Two small water pumps in the robot each need holding down. Take the middle of the pump's axis as zero, with x along it and z up. The pump is 14 mm across, with flats 5.5 mm above and below the axis from x −17 to 8.5. It lies in a saddle, and a foam pad beneath presses it up lightly. Bosses for 2.2 mm screws stand at (0, ±12), with their tops at z −1. The pump weighs 14 g and hums while it runs. A fall caught by the safety rope brings about 15 g, or 2 N. The pump must not turn in its seat, since hoses hang on its end. Saddle ribs limit you to x ±9. Drips of cleaning liquid are normal. 300,000 a year.

The forces are tiny, so this can be a cheap moulding. Polypropylene resists cleaning liquid and bends without cracking when the screws pull it down.

The strap is an arch 8 mm wide. Its roof is flat and bears on the pump's upper flat, which is what keeps the pump from turning. Foam below keeps the two in contact and takes up differences in pump size.

The outside is a plain arc of 8.8 mm radius. That leaves 1.8 mm at the sides and 3.3 mm over the middle of the flat.

Two ears, 2 mm thick, rest on the bosses at z −1, with 2.6 mm holes for the screws. Below the pump's axis the inner sides run straight down, so the mould's core leaves the arch without an undercut. The same piece fits both pumps.

The model, in CadQuery:

```python
"""Pump strap. z = 0 is the pump's axis, which runs along x; its roof lies on the flat of the pump's motor."""

import cadquery as cq

SMALL_CLEAR = 2.6
PUMP_D = 14.0
PUMP_FLAT = 5.5
PUMP_EARS = 12.0


def pump_room():
    return (
        cq.Workplane("YZ")
        .circle(PUMP_D / 2)
        .extrude(5, both=True)
        .intersect(cq.Workplane("XY").box(10, 2 * PUMP_D, 2 * PUMP_FLAT))
        .union(cq.Workplane("XY", origin=(0, 0, -1)).box(10, PUMP_D, 2))
    )


ears = (
    cq.Workplane("XY")
    .slot2D(2 * PUMP_EARS + 8, 8, 90)
    .pushPoints([(0, -PUMP_EARS), (0, PUMP_EARS)])
    .circle(SMALL_CLEAR / 2)
    .extrude(1, both=True)
)

strap = (
    cq.Workplane("YZ")
    .circle((PUMP_D + 3.6) / 2)
    .extrude(4, both=True)
    .intersect(cq.Workplane("XY", origin=(0, 0, -1)).box(20, 40, 20, centered=(True, True, False)))
    .union(ears)
    .cut(pump_room())
)

result = strap
```
